An infrared receiver inside a window robot looks down through the floor and through the window pane, to catch a remote control on the other side. Its hole in the floor needs a cover that passes infrared and keeps damp out.

From the hole's axis and the floor's inner face: the hole is 7 mm across, and a seat 10.4 mm across and 0.5 mm deep surrounds it on the inside. The floor is ABS. The receiver's board stands 6.5 mm above the floor. There is no load except suction-free damp air and splashes from below. Quantity: 60,000 a year.

Nothing loads this window, so film is enough, and a flat disc needs no mould of its own. I cut it from infrared-passing polycarbonate film on a steel-rule die.

At 10 mm across it has 0.2 mm of room all round in its seat and overlaps the 7 mm hole by 1.5 mm, which is the width left for glue. Film of 0.5 mm lies level with the floor's inner face. Both sides are alike, so it cannot be fitted the wrong way up.

CAD program (FreeCAD, mm):

```python
"""Receiver lens. z = 0 is its lower face, on the seat, 0.5 below the floor's inner face; z points up, into the robot."""

import FreeCAD as App
import Part
from FreeCAD import Vector

LENS_D = 10
LENS_T = 0.5

result = Part.makeCylinder(LENS_D / 2, LENS_T)
Part.show(result)
```
